The controls of a laboratory chiller get splashed and wiped with ethanol. We need a cover for display and keys that seals the steel panel behind it. Positions in mm from the display's centre, x to the right, y up.

- Visible display: 71 x 52. A clear pane, 76 x 57 and 1 thick, sits behind it in the panel.
- Panel openings for four keys, 19 x 15: (-22.5, -49.5), (25.5, -49.5), (1.5, -38), (1.5, -61).
- Openings for two keys, 26 x 15: (53.5, -4), (53.5, -27.5).
- Six 4.2 holes to be covered as well: x = -16 and 40 at y = -109; x = -39 and 63 at y = -49 and 43.
- Behind each key a switch button stands 0.5 proud of the panel's face. It moves 0.25 and must not be pressed at rest.
- A lamp's rim begins at x = -72.5.
- Keys should be felt by a gloved finger. Only a small, simple tool can be paid for. 500 a year.

Separate buttons would each need a seal, so one foil covers everything and is glued to the panel all round. It is polyester, 0.3 mm thick: thin enough to flex under a finger. How long foil and glue stand wiping with ethanol is to be tested.

The six keys are embossed hot on a simple tool, then the outline and the display's opening are trimmed. Each key rises 0.7 mm. Its underside therefore rests 0.2 mm above the switch button, and after another 0.25 mm of travel it is still above the panel's face. The walls slope at 45 degrees. At their foot the keys measure 18 x 14 and 25 x 14 mm, at least 0.5 mm inside the panel's openings.

The foil is 120 x 213 mm with 10 mm corner radii. It covers all the holes and keeps at least 5.5 mm of glued border beside the outermost key. The display's opening is 71 x 52 mm, so the pane is glued behind a 2.5 mm lap.

The part in build123d (millimetres):

```python
"""Overlay. Origin: the foil's centre, on the panel's face; x to the right, y up, z outward.
The display's centre lies at (-12, 39.5). The places below are on the panel: from its middle, and above the floor."""

from build123d import *

OVERLAY, OVERLAY_SIZE, OVERLAY_R, OVERLAY_T = (0, 1021.5), (120, 213), 10, 0.3
DISPLAY, DISPLAY_SIZE = (-12, 1061), (71, 52)
ARROWS, RED_KEY, BLUE_KEY = (-10.5, 1011.5), (18, 14), (25, 14)
RED_KEYS = [(ARROWS[0] + x, ARROWS[1] + z) for x, z in ((-24, 0), (0, 11.5), (0, -11.5), (24, 0))]
BLUE_KEYS = [(41.5, 1057), (41.5, 1033.5)]
KEYS = {**dict.fromkeys(RED_KEYS, RED_KEY), **dict.fromkeys(BLUE_KEYS, BLUE_KEY)}
EMBOSS = 0.7


def oblong(point, size, r, more=0):
    with BuildSketch() as outline:
        with Locations(point):
            RectangleRounded(size[0] + 2 * more, size[1] + 2 * more, r)
    return outline.face()


def dome(size, z):
    """An embossed key from z upward, with walls at 45 degrees."""
    with BuildPart() as part:
        with BuildSketch(Plane.XY.offset(z)):
            SlotOverall(*size)
        extrude(amount=EMBOSS, taper=45)
    return part.part


with BuildPart() as part:
    with BuildSketch():
        RectangleRounded(*OVERLAY_SIZE, OVERLAY_R)
        add(oblong(Vector(DISPLAY) - Vector(OVERLAY), DISPLAY_SIZE, 1), mode=Mode.SUBTRACT)
    extrude(amount=OVERLAY_T)
    for z, mode in ((OVERLAY_T, Mode.ADD), (0, Mode.SUBTRACT)):
        for key, size in KEYS.items():
            with Locations(Vector(key) - Vector(OVERLAY)):
                add(dome(size, z), mode=mode)

result = part.part
```
